A small air cylinder needs its open end closed, at 6 bar in use and 10 bar in proof. The closure rests on a retaining ring, 1.75 thick and clear inside 32 mm, and from that face upward the bore is 42 to z 0.65, narrows to 41 at z 2.05 and stays so past a 1.5 mm air hole centred at z 5.25. The piston has to come to rest on this piece at z 5.75, with a screw head 8.5 wide and 5 high hanging from its middle, and a mounting spigot may reach up to z −1.75 from below; 2,000 are needed a year.

The cap follows the bore: a 41.9 flange, a cone, and a 40.9 spigot. The cone keeps it from sliding inward and the ring holds it against the air. It is turned from 6061-T6 bar and hard anodised.

A 38 × 1.5 O-ring lies in a groove of 38.6, which leaves 1.2 to the bore and squeezes the cord by 0.3.

The piston lands on a raised ring, 18 across, at 5.75. Around it the cap stops at 4.7, so 1.05 mm stays open under the piston and the air hole can feed it.

The screw head drops into a well 10 wide and 5.5 deep, with 0.5 to spare. That would leave a floor of 0.25, so a hub 1.25 thick stands out below, inside the retaining ring and 0.5 clear of the spigot. The floor is then 1.5. At 10 bar it bends to 0.75 × 1.0 × 5² / 1.5² = 8 MPa by itself, on top of about 1.24 × 1.0 × 20.5² / 4.7² = 24 MPa in the plate around it.

The part in FreeCAD (millimetres):

```python
"""Cap."""

import FreeCAD as App
import Part
from FreeCAD import Vector

EDGE = 0.3  # broken edges
RECESS_D, RECESS_DEPTH = 42, 2  # H9 centring recess
CAP_LEAD_Z, CAP_LEAD_L = 4.4, 1.4  # a cone of 20 degrees, which leads in the cap's O-ring and stops the cap
CAP_BORE_D = 41  # the cap's O-ring and the opening port lie in it; the piston's seal passes clear
RING_T = 1.75
CAP_Z = RECESS_DEPTH + RING_T
CAP_PLAY, CAP_FLOAT = 0.1, 0.1  # on the diameter, and by which its cone begins below the body's, before anodising
CAP_FLANGE_T, CAP_T = CAP_LEAD_Z - CAP_Z - CAP_FLOAT, 4.7
CAP_GROOVE_D, CAP_GROOVE_Z, CAP_GROOVE_W = 38.6, 2, 2
CAP_STOP_D, CAP_H = 18, 5.75  # the ring on which the piston lands
CAP_WELL_D, CAP_WELL_DEPTH = 10, 5.5  # takes the bolt's head
CAP_HUB_H = 1.25  # under the well, inside the retaining ring and clear of the centring recess


def half_section(points):
    """The half section of a round piece, from (radius, z) corners."""
    corners = [Vector(r, 0, z) for r, z in points]
    return Part.Face(Part.makePolygon(corners + corners[:1]))


# a coned flange for the retaining ring, a spigot with the O-ring's groove, and a hub that is the piston's stop
flange, spigot, hub, well = (RECESS_D - CAP_PLAY) / 2, (CAP_BORE_D - CAP_PLAY) / 2, CAP_STOP_D / 2, CAP_WELL_D / 2
cap = half_section([
    (0, -CAP_HUB_H), (hub, -CAP_HUB_H), (hub, 0), (flange, 0), (flange, CAP_FLANGE_T), (spigot, CAP_FLANGE_T + CAP_LEAD_L),
    (spigot, CAP_T - EDGE), (spigot - EDGE, CAP_T), (hub, CAP_T), (hub, CAP_H),
    (well + EDGE, CAP_H), (well, CAP_H - EDGE), (well, CAP_H - CAP_WELL_DEPTH), (0, CAP_H - CAP_WELL_DEPTH),
]).revolve(Vector(0, 0, 0), Vector(0, 0, 1), 360)
groove = Part.makeCylinder(CAP_BORE_D / 2, CAP_GROOVE_W, Vector(0, 0, CAP_GROOVE_Z)).cut(
    Part.makeCylinder(CAP_GROOVE_D / 2, CAP_GROOVE_W, Vector(0, 0, CAP_GROOVE_Z)))
cap = cap.cut(groove)

result = cap
Part.show(result)
```
